The lifting hood of our hospital carrier is folded from 1.9 mm stainless sheet, and its four round corners are open. Please design the piece that fills one; we use 160 a year.

Datum is the corner's upright axis and the hood's lower rim. The hood's top is at 98 and is cut back to a radius of 110 round the axis. Its skirts stop at the two planes through the axis, with their outsides 133 from it, and the fold between top and skirt has an outside radius of 12. Everything must run on flush, since the joints are ground and polished and get wiped daily. Inside, a fixed cover of radius 126 slides past, and needs 3 mm of room. With the hood right down the cover's top edge stands at 92, and the hood rises 90 from there. A grey band wraps round the outside at the rim. Expect knocks from carts.

The neighbours fix the outside: a quarter round of R133, 98 high, with the R12 edge carried on round the corner and a strip of top that ends at R110. What is left to choose is how to make it.

It cannot be folded. Laid flat, the rim would lie at about R224 and has to shrink to R133, which neither brake nor rolls can do. So a laser-cut blank is pressed in one small tool and then trimmed. One tool serves all four corners, as the piece is the same on both sides of its diagonal.

It is 304 of 1.9 mm like the hood, so the welds grind flush and polish to one colour. That leaves 5 mm to the cover along the skirt, but the bend is tighter. With the hood down, a cover edge at 92 lies 7.8 from the centre of the bend, whose inside radius is 10.1, so it has only 2.3 mm there, 0.7 short. The neighbours fix the bend, so I ask the cover's designer to make the cover 1 mm lower all round, with its top edge at 91. That edge lies 7.1 from the centre and has 3.0 mm, and at full lift the cover still reaches 1 mm above the rim. The lower rim is broken by 0.3 for the hands.

The part in CadQuery (millimetres):

```python
"""Hood corner."""

import math

import cadquery as cq

HOOD_R, HOOD_EDGE, HOOD_T, HOOD_Z, DECK_Z = 133, 12, 1.9, 230, 328
HOOD_SEAM = 110  # the corners are welded in along this radius and ground flush
HOOD_H = DECK_Z - HOOD_Z
EDGE_BREAK = 0.3  # on the cut edges that a hand meets


# centre of the rounded edge, shared by the outer and inner arcs
edge_x, edge_z = HOOD_R - HOOD_EDGE, HOOD_H - HOOD_EDGE
inner_r = HOOD_R - HOOD_T
outer_mid = HOOD_EDGE * math.sqrt(0.5)
inner_mid = (HOOD_EDGE - HOOD_T) * math.sqrt(0.5)

corner = (
    cq.Workplane("XZ")
    .moveTo(HOOD_SEAM, HOOD_H)
    .lineTo(edge_x, HOOD_H)
    .threePointArc((edge_x + outer_mid, edge_z + outer_mid), (HOOD_R, edge_z))
    .lineTo(HOOD_R, EDGE_BREAK)
    .lineTo(HOOD_R - EDGE_BREAK, 0)
    .lineTo(inner_r + EDGE_BREAK, 0)
    .lineTo(inner_r, EDGE_BREAK)
    .lineTo(inner_r, edge_z)
    .threePointArc((edge_x + inner_mid, edge_z + inner_mid), (edge_x, HOOD_H - HOOD_T))
    .lineTo(HOOD_SEAM, HOOD_H - HOOD_T)
    .close()
    .revolve(90, (0, 0, 0), (0, 1, 0))
)

result = corner
```
